- The vessel of a 10 L laboratory carboy, with two handles for carrying; 20,000 a year.
- Holds 10 L plus at least 1 L of air; the level shows through, with marks at 5 and 10 L and 1 and 2 US gallons.
- Neck, measured down from the lip: mouth 64 mm. Right-hand buttress ridge, 88 mm over the crest, 80 mm root, pitch 10 mm, two turns, flanks 10° below and 30° above; the lower flank starts 47 mm down.
- The cap, 101.1 mm across, reaches 56 mm down and must not touch anything there. Its bore is 81 mm in the top 8 mm.
- A soft flat ring, 61 to 77 mm across, presses on the lip with about 180 N.
- Room: 280 mm wide, lip at most 415 mm up.
- Either handle takes 350 N upward.
- Steam at 121 °C, ethanol, bleach; no closed pockets.
- The shop's hollow walls stop at 5 mm.

Steam and a visible level point to natural polypropylene. One extrusion blow moulding gives vessel, thread and handles together, in two halves that part through the handles.

A cylinder of 250 mm with a 5 mm wall puts 10 L at about 229 mm and leaves 1.9 L below the lip at 376 mm. The ledge lies 60 mm below the lip, 4 mm clear of the cap. Above the thread the neck narrows to 74 mm, which keeps the wall at 5 mm round the 64 mm mouth.

Hollow handles would trap liquid, so the mould squeezes two walls into a solid bar, 15 by 9 mm, rooted in both collar and shoulder. At 350 N mid-opening it sees about 15 MPa, half of yield.

The base rises 2 mm as a vault along the mould's pull, and a 1.5 mm channel lifts the pinch-off weld off the bench. The lathe sizes the mouth and turns the lip to a rounded crown, since a blown edge won't seal.

The part in CadQuery (millimetres):

```python
"""Body. Z runs up from the bench it stands on; the lip, from which the brief measures the neck, is at z = 376."""

import math
import cadquery as cq

BODY_D = 250
HEIGHT = 389  # to the cap's crown
WALL = 5
HEEL_R = 32
PUSH_UP, PUSH_UP_W = 2, 120  # the base is raised as a vault along the mould's pull, not as a dome
WELD_UP, WELD_W = 1.5, 20  # channel that keeps the base's weld off the bench
SEAM_Z, SEAM_R, SEAM_PROUD = 50, 2, 0.1  # faint mould line above the heel
SHOULDER_Z = 252  # where the shoulder's slope would meet the side
SHOULDER_ANGLE = 18
SHOULDER_R = 36
COLLAR_D = 108
COLLAR_R = 24
LEDGE_Z = 316
LEDGE_R = 8
ROOT_D, ROOT_R = 80, 1.5
THREAD_D, PITCH, TURNS = 88, 10, 2
THREAD_Z, THREAD_TURN = 329, 90  # where the load flank starts, square to the parting
LOAD_FLANK, BACK_FLANK, CREST_W, CREST_R = 10, 30, 1.5, 0.5
SPOUT_Z, SPOUT_R = 357, 8  # where the root narrows to the spout, and its blends
BORE = 64  # 83B mouth, takes a No. 13.5 stopper
LIP_Z = 376
LIP_BEVEL, LIP_ANGLE, LIP_R = 1.5, 30, 1.5  # a lead-in and a pouring edge, which leave a round crown to seal on
HANDLE_SPAN = 226
HANDLE_Z = 312  # top of the bar at the collar
HANDLE_W = 15
HANDLE_T = 9  # two walls squeezed solid
HANDLE_R = 24
HANDLE_EDGE_R = 4
HANDLE_BLEND = 2
DIMPLE_L, DIMPLE_R, DIMPLE_DEEP, DIMPLE_BLEND = 10, 2, 2.7, 4  # the skin dips into each root
DIMPLE_Z, DIMPLE_ANGLE = 303, 26.5  # in the collar, and round the shoulder's radius
LITRE_MARKS = (5, 10)
GALLON_MARKS = (1, 2)
GALLON = 3.785
MARK_R, MARK_PROUD = 2, 0.8
MARK_ARC, MARK_LAP = 10, 2  # degrees to its own side of the parting line and past it
SLOPE, LOAD, BACK = (math.tan(math.radians(a)) for a in (SHOULDER_ANGLE, LOAD_FLANK, BACK_FLANK))
SIDE_TOP = SHOULDER_Z - SHOULDER_R * math.tan(math.radians(45 - SHOULDER_ANGLE / 2))


def corner(x, y):
    return cq.selectors.NearestToPointSelector((x, y, 0))


def about_z(z, angle):
    """A place on the axis, turned round it."""
    return cq.Location((0, 0, z), (0, 0, 1), angle)


def vessel(top, wall=0):
    """The round form up to a height: its outside, or the room within a wall."""
    side, collar, root, spout = BODY_D / 2, COLLAR_D / 2, ROOT_D / 2, BORE / 2 + WALL
    collar_z = SHOULDER_Z + (side - collar) * SLOPE
    corners = [(side, 0, HEEL_R), (side, SHOULDER_Z, SHOULDER_R), (collar, collar_z, COLLAR_R),
               (collar, LEDGE_Z, LEDGE_R), (root, LEDGE_Z, ROOT_R),
               (root, SPOUT_Z, SPOUT_R), (spout, SPOUT_Z + 2 * (root - spout), SPOUT_R)]
    # the section starts a wall's width behind the axis, so that the offset brings it back to the axis
    section = cq.Sketch().polygon(
        [(-wall, 0), *[c[:2] for c in corners], (spout, HEIGHT), (-wall, HEIGHT), (-wall, 0)])
    for x, z, radius in corners:
        section = section.vertices(corner(x, z)).fillet(radius).reset()
    if wall:
        outline = section.faces().val().outerWire()
        section = cq.Sketch().face(outline.offset2D(-wall)[0])
    section = section.push([(0, top + HEIGHT / 2)]).rect(2 * BODY_D, HEIGHT, mode="s").reset()
    form = cq.Workplane("YZ").placeSketch(section).revolve(360, (0, 0), (0, 1))
    for plane, rise, width in (("XZ", PUSH_UP, PUSH_UP_W), ("YZ", WELD_UP, WELD_W)):
        radius = width ** 2 / (8 * rise) + rise / 2
        vault = (cq.Workplane(plane).workplane(offset=-BODY_D)
                 .center(0, rise - radius).circle(radius + wall).extrude(2 * BODY_D))
        form = form.cut(vault)
    return form


def coil(section, turns):
    """A section wound round the axis at the thread's pitch, turn by turn."""
    helix = cq.Workplane(obj=cq.Wire.makeHelix(PITCH, PITCH, THREAD_D / 2))
    turn = cq.Workplane("XZ").placeSketch(section).sweep(helix, isFrenet=True).val()
    return [turn.moved(cq.Location((0, 0, n * PITCH))) for n in range(turns)]


def neck_thread():
    """The buttress ridge, load flank down, with rounded ends."""
    foot, crest = ROOT_D / 2 - 0.5, THREAD_D / 2
    low = (foot, (foot - crest) * LOAD)
    section = (
        cq.Sketch()
        .polygon([low, (crest, 0), (crest, CREST_W), (foot, CREST_W + (crest - foot) * BACK), low])
        .vertices(">X").fillet(CREST_R).reset()
    )
    start, end = (cq.Workplane("XZ").placeSketch(section).revolve(90, (foot, 0), (foot, way)).val()
                  for way in (-1, 1))
    return [start, *coil(section, TURNS), end.moved(cq.Location((0, 0, TURNS * PITCH)))]


def level(litres):
    """Height of so many litres, from the volume under the top of the straight side."""
    return SIDE_TOP + (litres * 1e6 - vessel(SIDE_TOP, WALL).val().Volume()) / (math.pi * (BODY_D / 2 - WALL) ** 2)


def handle():
    """A bar that runs out from the collar, parallel to the shoulder, and turns down onto it."""
    start, tip = COLLAR_D / 2 - WALL, HANDLE_SPAN / 2
    inner, foot = tip - HANDLE_W, SHOULDER_Z - HANDLE_W
    top = lambda x: (x, HANDLE_Z - (x - COLLAR_D / 2) * SLOPE)
    under = lambda x: (x, top(x)[1] - HANDLE_W * math.hypot(1, SLOPE))
    side = (
        cq.Sketch()
        .polygon([under(start), under(inner), (inner, foot), (tip, foot), top(tip), top(start), under(start)])
        .vertices(corner(*top(tip))).fillet(HANDLE_R).reset()
        .vertices(corner(*under(inner))).fillet(HANDLE_R - HANDLE_W).reset()
    )
    return (
        cq.Workplane("XZ", origin=(0, HANDLE_T / 2, 0)).placeSketch(side).extrude(HANDLE_T)
        .edges()
        .filter(lambda e: abs(e.Center().y) > 1 and e.Center().x > start + 1 and e.Center().z > foot + 1)
        .fillet(HANDLE_EDGE_R)
    )


def ridge(radius, proud, arc=360):
    """A round ridge on the side wall."""
    return (cq.Workplane("XZ").center(BODY_D / 2 + proud - radius, 0).circle(radius)
            .revolve(arc, (radius - proud - BODY_D / 2, 0), (radius - proud - BODY_D / 2, 1)))


def blended(form, pieces, radius):
    """The form with pieces fused to it, and a fillet where their skins meet."""
    tools = cq.Workplane().newObject(pieces)
    skins = form.shells().vals(), tools.shells().vals()

    def on_both(edge):
        middle = cq.Vertex.makeVertex(*edge.positionAt(0.5).toTuple())
        return all(min(middle.distance(shell) for shell in skin) < 0.01 for skin in skins)

    return form.union(tools).edges().filter(on_both).fillet(radius)


def body_outside(top=LIP_Z):
    form, bar, thread = vessel(top), handle().val(), neck_thread()
    seam, mark = ridge(SEAM_R, SEAM_PROUD), ridge(MARK_R, MARK_PROUD, MARK_ARC + MARK_LAP).val()
    marks = [about_z(level(n), -MARK_ARC) for n in LITRE_MARKS]
    marks += [about_z(level(n * GALLON), -MARK_LAP) for n in GALLON_MARKS]
    body = blended(form, [bar.moved(about_z(0, turn)) for turn in (0, 180)], HANDLE_BLEND)
    return (
        body
        .union(cq.Workplane().newObject([mark.moved(place) for place in marks]))
        .union(seam.translate((0, 0, SEAM_Z)))
        .union(cq.Workplane().newObject([piece.moved(about_z(THREAD_Z, THREAD_TURN)) for piece in thread]))
    )


def body_inside():
    """The wetted room, with a smooth dimple behind each handle root."""
    form = vessel(LIP_Z + 1, WALL)
    roots = [cq.Location((COLLAR_D / 2 - WALL, 0, DIMPLE_Z), (0, 1, 0), 90),
             cq.Location((BODY_D / 2 - SHOULDER_R, 0, SIDE_TOP), (0, 1, 0), DIMPLE_ANGLE)
             * cq.Location((0, 0, SHOULDER_R - WALL))]
    dimple = (
        cq.Workplane("XY").workplane(offset=DIMPLE_DEEP - WALL)
        .slot2D(DIMPLE_L, 2 * DIMPLE_R).extrude(WALL)
        .faces(">Z").edges().fillet(0.9 * DIMPLE_R)
        .val()
    )
    dimples = [dimple.moved(about_z(0, turn) * root) for turn in (0, 180) for root in roots]
    return blended(form, dimples, DIMPLE_BLEND)


body = body_outside().cut(body_inside())

# bevels outside and inside the lip, then its round crown
drop = LIP_BEVEL / math.tan(math.radians(LIP_ANGLE))
for rim, bevel in ((BORE / 2 + WALL, LIP_BEVEL), (BORE / 2, -LIP_BEVEL)):
    waste = (
        cq.Workplane("XZ")
        .polyline([(rim - 2 * bevel, LIP_Z + drop), (rim + bevel, LIP_Z - 2 * drop), (rim + bevel, LIP_Z + drop)])
        .close()
        .revolve(360, (0, 0), (0, 1))
    )
    body = body.cut(waste)
body = body.faces(">Z").edges().fillet(LIP_R)

result = body
```
